Lower half of a toy's gearbox, which stands on a swivelling wheel cage. Millimetres: x left, y back, z up from the floor.

- Motor 25 x 20 x 15, axis along x at y 18, z 19, front face x -4.1. Bosses Ø6 front, Ø10 rear; tags above the axis behind.
- Gear pins Ø2: (-18.5, 18), foot z 11.3, gear from z 14.8; (-13.25, 8.95) and (-7.25, -1.44), feet z 19.3, gears on z 21.6.
- Cage at (0, -14): hub Ø6, thrust ring Ø13.2 at z 17.9, tyres below. A Ø24.8 gear turns above.
- Lid at z 26.7: 2.3 screws at (12.5, 4), (-9.3, 26.4), (-24.2, 5.6); pegs Ø1.8 at (±15.2, -14).
- Mounting posts, tops z 24.7: (27.5, 7.5), (-31.8, 11.5), (±21, -28.8). Floor plate below z 9.6.
- The body's frame, y 0 to 1.8, bears down at z 30.2, x 20.6 and -22.8, with 110 N together.
- 200,000 a year.

Motor, pins and cage take their places from this one piece, so their distances don't depend on a joint. I mould it in ABS, parted at the lid's plane, with the whole inside on the core. Walls are 1.3 mm and floors 1.4.

The floor has three levels. It is highest over the turning tyres, and drops to tubs for the first gear and the motor. The motor hangs by its bosses in two saddles that open upward, so it drops in. The pins are pressed 0.02 mm tight into bosses.

At the cage the floor swells above and below, which makes the bearing 2.8 mm long in place of a bare wall. A cone underneath keeps away from the tyres.

Two studs carry the frame. The nearer one takes 58 N on about 3 mm² under the frame's edge, or 19 MPa, which ABS bears. A cross wall ahead of the motor braces the case. Ears 2 mm thick, with ribs under them, reach the four posts.

The part in build123d (millimetres):

```python
"""Gearbox case."""

import math
from build123d import *

DRAFT = 0.7
THIN_WALL = 1.4
CORNER_R = 0.7
LONG_SCREW = 8
CLEAR_R = 1.3
PILOT_R = 0.92
BOSS_R = 2.4
FRAME_BOTTOM = 30.2
FINE = 0.5
FIRST_PINION = 10
SECOND_WHEEL, SECOND_PINION = 32, 16
THIRD_WHEEL = 32
SHAFT_WHEEL = 26
FIRST_CROWN_R = (6.8, 8)
PLAY = 0.05
SWIVEL = (0, -14)
TRAIN_BEARING = 120
NOSE_FLOOR, CROWN_FLOOR, MOTOR_FLOOR, LID_Z = 18.7, 12.7, 9.6, 26.7
CASE_WALL, PAD_R, PAD_H = 1.3, 2, 0.6
SWIVEL_Z, SWIVEL_PAD_R, SWIVEL_CONE_R = 17.9, 5.6, (7, 12)
LONG_PIN = 18
SHORT_PIN = 10
PIN_TOP = 29.3
PIN_SEAT_R = 0.99
HIGH_BOSS_Z, LOW_BOSS_Z = 21.6, 10.4
MOTOR_Z = 19
MOTOR_OFFSET = 14.4
MOTOR_L = 25
MOTOR_W = 20
MOTOR_NOSE = (3, 1.6)
MOTOR_TAIL = (5, 2)
TAG_Y = 5.5
CASE_OUTLINE = [(-14.3, -28.3, 14), (14.3, -28.3, 14), (14.3, -6, 10), (22.5, 4, 4), (22.5, 29.8, 2.4), (-28.4, 29.8, 9),
                (-28.4, 11, 10), (-14.3, -12, 6)]
LID_SCREWS = [(12.5, 4), (-9.3, 26.4), (-24.2, 5.6)]
LID_PEGS, PEG_R, PEG_L, LID_PEG_PLAY = [(-15.2, -14), (15.2, -14)], 0.9, 2.4, 0.1
FRAME_RESTS, REST_R = [(20.6, 1.4), (-22.8, 1.4)], 1.4
BRACE = 2.5, 22, 5.9, 7.4
CASE_EARS = {(27.5, 7.5): (180, 9, 0), (-31.8, 11.5): (0, 9, 0), (21, -28.8): (145, 20, 28), (-21, -28.8): (35, 20, 28)}
EAR_R, EAR_T, EAR_RIB_T = 3, 2, 1.3
FORK_HUB_R = 3


def polar(centre, radius, angle):
    return centre[0] + radius * math.cos(math.radians(angle)), centre[1] + radius * math.sin(math.radians(angle))


THIRD_AT = polar(SWIVEL, FINE * (THIRD_WHEEL + SHAFT_WHEEL) / 2, TRAIN_BEARING)
SECOND_AT = polar(THIRD_AT, FINE * (SECOND_PINION + THIRD_WHEEL) / 2, TRAIN_BEARING)
FIRST_AT = polar(SECOND_AT, FINE * (FIRST_PINION + SECOND_WHEEL) / 2, TRAIN_BEARING)
MOTOR_X, MOTOR_Y = FIRST_AT[0] + MOTOR_OFFSET, FIRST_AT[1]
FIRST_Z = CROWN_FLOOR + THIN_WALL + PAD_H + 0.1


def outline(points):
    """A polygon of (x, y, corner radius)."""
    with BuildSketch() as sketch:
        Polygon(*[p[:2] for p in points], align=None)
        for x, y, radius in points:
            if radius:
                fillet(sketch.vertices().sort_by_distance((x, y, 0))[0], radius)
    return sketch.sketch


def discs(points, radius):
    with BuildSketch() as sketch:
        with Locations(*points):
            Circle(radius)
    return sketch.sketch


def oblongs(points, width, height, radius=0):
    with BuildSketch() as sketch:
        with Locations(*points):
            RectangleRounded(width, height, radius) if radius else Rectangle(width, height)
    return sketch.sketch


def between(x0, x1, y0, y1, radius=0):
    return oblongs([((x0 + x1) / 2, (y0 + y1) / 2)], abs(x1 - x0), abs(y1 - y0), radius)


def inset(sketch, amount):
    with BuildSketch() as smaller:
        add(sketch)
        offset(amount=-amount, kind=Kind.INTERSECTION)
    return smaller.sketch


def upright(sketch, wide, narrow, angle=DRAFT):
    """The sketch at height wide, drawn to height narrow with draft."""
    pull = Plane((0, 0, wide), z_dir=(0, 0, math.copysign(1, narrow - wide)))
    solids = []
    for face in sketch.faces():
        prism = Solid.extrude(Pos(Z=wide) * face, (0, 0, narrow - wide))
        solids.append(prism.draft(prism.faces().sort_by(Axis.Z)[1:-1], pull, angle) if angle else prism)
    return Part(solids)


def tub(sketch, rim_z, floor_z, radius):
    """Drawn down with draft, and rounded at its floor."""
    with BuildPart() as body:
        add(upright(sketch, rim_z, floor_z))
        fillet(body.edges().group_by(Axis.Z)[0], radius)
    return body.part


def sideways(sketch, x0, x1):
    """A sketch in y and z, drawn straight from x0 to x1."""
    return Plane.YZ.location * upright(sketch, x0, x1, 0)


def turned(profile):
    """A body of revolution about z, from (radius, z) all round its section."""
    with BuildPart() as body:
        with BuildSketch(Plane.XZ):
            Polygon(*profile, align=None)
        revolve(axis=Axis.Z)
    return body.part


def saddle(centre, radius, mouth, angle=3):
    """A round seat that opens toward the height mouth, up or down, and flares by angle."""
    x, z = centre
    way = math.copysign(1, mouth - z)
    side, rise = polar((0, 0), radius, angle)
    flare = side + (abs(mouth - z) + rise) * math.tan(math.radians(angle))
    with BuildSketch() as sketch:
        with BuildLine():
            ThreePointArc((x - side, z - way * rise), (x, z - way * radius), (x + side, z - way * rise))
            Polyline((x + side, z - way * rise), (x + flare, mouth), (x - flare, mouth), (x - side, z - way * rise))
        make_face()
    return sketch.sketch


def funnelled(radius, mouth, end, lead):
    """A hole along z with a lead-in at its mouth."""
    return turned([(0, mouth), (radius + lead, mouth), (radius, mouth + math.copysign(lead, end - mouth)), (radius, end), (0, end)])


def case_lugs():
    return discs(LID_PEGS, PEG_R + 1.2) + discs(LID_SCREWS[2:], BOSS_R)


def motor_tub(more):
    half = MOTOR_W / 2 + 0.3 + more
    return between(MOTOR_X - 0.2 - more, MOTOR_X + MOTOR_L + 0.15 + more, MOTOR_Y - half, MOTOR_Y + half, 1.2 * more)


def crown_tub(more):
    with BuildSketch() as sketch:
        add(discs([FIRST_AT], FIRST_CROWN_R[1] + 0.45 + more))
        add(between(FIRST_AT[0], MOTOR_X - 1.6 + 1.5 * more, MOTOR_Y - 4 - more, MOTOR_Y + 4 + more))
    return sketch.sketch


def motor_seats():
    """Saddles for the motor's two bosses, and the window for its tags."""
    tail_x = MOTOR_X + MOTOR_L
    return [sideways(saddle((MOTOR_Y, MOTOR_Z), MOTOR_NOSE[0] + 0.03, LID_Z), MOTOR_X - 2.5, MOTOR_X + 1),
            sideways(saddle((MOTOR_Y, MOTOR_Z), MOTOR_TAIL[0] + 0.03, LID_Z), tail_x - 1, tail_x + 4),
            upright(between(tail_x - 1, tail_x + 4, MOTOR_Y - TAG_Y - 1.7, MOTOR_Y + TAG_Y + 1.7), LID_Z, MOTOR_Z + 2.5, 3)]


def case_room():
    """The inside of the case, with its bearing pads, pin holes and screw bosses."""
    floor = NOSE_FLOOR + THIN_WALL
    with BuildPart() as room:
        add(tub(inset(outline(CASE_OUTLINE), CASE_WALL), LID_Z, floor, CORNER_R))
        add(tub(motor_tub(0), floor + 1, MOTOR_FLOOR + THIN_WALL, CORNER_R))
        add(tub(crown_tub(0), floor + 1, CROWN_FLOOR + THIN_WALL, CORNER_R))
        add(motor_seats())
        add([upright(discs(LID_SCREWS, BOSS_R - 0.1), floor - 0.1, LID_Z),
             upright(between(*BRACE), floor, LID_Z),
             upright(discs([THIRD_AT, SECOND_AT], PAD_R), floor, HIGH_BOSS_Z, 0),
             upright(discs([SWIVEL], SWIVEL_PAD_R), floor, floor + PAD_H, 0),
             upright(discs([FIRST_AT], PAD_R), CROWN_FLOOR + THIN_WALL, FIRST_Z - 0.1, 0)], mode=Mode.SUBTRACT)
        add([*[Pos(*at) * funnelled(PIN_SEAT_R, HIGH_BOSS_Z, PIN_TOP - SHORT_PIN, 0.15) for at in (SECOND_AT, THIRD_AT)],
             Pos(*FIRST_AT) * funnelled(PIN_SEAT_R, FIRST_Z - 0.1, PIN_TOP - LONG_PIN, 0.15),
             upright(discs([SWIVEL], FORK_HUB_R + PLAY), SWIVEL_Z, floor + PAD_H, 0),
             upright(discs(LID_SCREWS, PILOT_R + 0.03), LID_Z, LID_Z + THIN_WALL - LONG_SCREW - 0.6),
             upright(discs(LID_PEGS, PEG_R + LID_PEG_PLAY), LID_Z, LID_Z - PEG_L - 0.6, 0),
             upright(discs(CASE_EARS, CLEAR_R), LID_Z, LID_Z - EAR_T, 0)])
    return room.part


def case_ear(length, splay):
    """Splayed ribs run on into the round wall of the nose."""
    x, y = polar((0, 0), length, splay)
    half = max(EAR_R, y + 1)
    rib = upright(between(EAR_R - 0.1, length, -EAR_RIB_T / 2, EAR_RIB_T / 2), LID_Z - EAR_T, NOSE_FLOOR + 0.3)
    with BuildPart() as ear:
        with BuildSketch(Plane.XY.offset(LID_Z)):
            Circle(EAR_R)
            Polygon((0, -EAR_R), (x, -half), (x, half), (0, EAR_R), align=None)
        extrude(amount=-EAR_T)
        add([Rot(Z=angle) * rib for angle in sorted({-splay, splay})])
    return ear.part


rest = turned([(0, LID_Z), (REST_R, LID_Z), (REST_R - 0.05, FRAME_BOTTOM - 0.2), (REST_R - 0.25, FRAME_BOTTOM), (0, FRAME_BOTTOM)])
with BuildPart() as case:
    add(tub(outline(CASE_OUTLINE), LID_Z, NOSE_FLOOR, CASE_WALL))
    add(Pos(*SWIVEL) * turned([(0, SWIVEL_Z), (SWIVEL_CONE_R[0], SWIVEL_Z), (SWIVEL_CONE_R[1], NOSE_FLOOR), (0, NOSE_FLOOR)]))
    add(tub(motor_tub(CASE_WALL), NOSE_FLOOR + THIN_WALL, MOTOR_FLOOR, CASE_WALL))
    add(tub(crown_tub(CASE_WALL), NOSE_FLOOR + THIN_WALL, CROWN_FLOOR, CASE_WALL))
    add([Pos(*at) * Rot(Z=bearing) * case_ear(length, splay) for at, (bearing, length, splay) in CASE_EARS.items()])
    add(upright(case_lugs() + discs(FRAME_RESTS, BOSS_R - 0.1), LID_Z, NOSE_FLOOR))
    add([Pos(*at) * rest for at in FRAME_RESTS])
    add(upright(discs([FIRST_AT], PAD_R + 0.2), CROWN_FLOOR, LOW_BOSS_Z))
    add(case_room(), mode=Mode.SUBTRACT)

result = case.part
```
